- Guides sliding racks by hand along the deck of a benchtop laboratory instrument, and keeps a rack from tipping when it is drawn out.
- It stands on a flat deck finger 18 mm wide, 8 mm thick and 440 mm long, whose front end butts against an upright frame plate with openings for the racks; outside the outermost lanes the deck is wider. Three M4 threads on the finger's centreline, 40, 220 and 400 mm behind the deck edge, take the guide's screws.
- Acetal racks run on one or both sides. Their ribs are 5 mm thick and lie on the deck, with edges 4.3 mm from the guide's centreline.
- Plates are lifted out of nests whose side walls stand at least 15.8 mm from the centreline.
- A loaded rack weighs about 30 N. Drawn out until 90 mm of rib is engaged, its weight acts 147 mm in front of the deck edge. The rear ribs then lift with 30 × 147 / 90 = 49 N, about 25 N a guide.
- Runs dry and is wiped with 70% ethanol.
- 750 a year.

The guide has to steer a 5 mm rib sideways and hold it down, over the whole length of the finger. A T-section does both.

- **Stem:** 8 mm wide, which leaves 0.3 mm to the rib on each side. It also leaves 1.75 mm of metal beside each 4.5 mm screw hole.
- **Head:** 18 mm wide, as wide as the finger, and 5.6 mm above the deck. It covers 4.7 mm of each rib with 0.6 mm of play.
- **Strength:** the head is 3.4 mm thick. If only 10 mm of its length took the 25 N at the lip's edge, the stress would be 25 × 5 / (10 × 3.4² / 6) = 6.5 MPa.

The section never changes, and 750 pieces of 439 mm use 329 m a year. I therefore extrude it in 6063-T6, saw it and drill three holes at 180 mm pitch for M4 screws. That avoids milling two long undercuts in every bar. Anodising gives the dry acetal a hard face to slide on.

CAD program (CadQuery, mm):

```python
"""Guide. x = 0 is its centreline and z = 0 the top of the deck; y runs to the rear from the instrument's front face, 62 mm in front of the deck edge."""

import cadquery as cq

PLATE = 8
FRONT_Y = 54
DECK_Y = FRONT_Y + PLATE
GUIDE_WIDTH = 18
STEM = 8
RIB = 5
RACK_Y = (27, 502)
CLEAR = {3: 3.4, 4: 4.5, 5: 5.5, 6: 6.6}

GUIDE_SCREWS = [(0, 282 + 180 * i) for i in (-1, 0, 1)]

GUIDE_HALF = [(STEM / 2, 0), (STEM / 2, RIB + 0.6), (GUIDE_WIDTH / 2, RIB + 0.6), (GUIDE_WIDTH / 2, 9)]


def mirrored(half):
    return half + [(-u, v) for u, v in half[::-1]]


result = (
    cq.Workplane("XZ", origin=(0, RACK_Y[1], 0))
    .polyline(mirrored(GUIDE_HALF))
    .close()
    .extrude(RACK_Y[1] - DECK_Y - 1)
    .copyWorkplane(cq.Workplane("XY", origin=(0, 0, 9)))
    .pushPoints(GUIDE_SCREWS)
    .hole(CLEAR[4], 9)
)
```
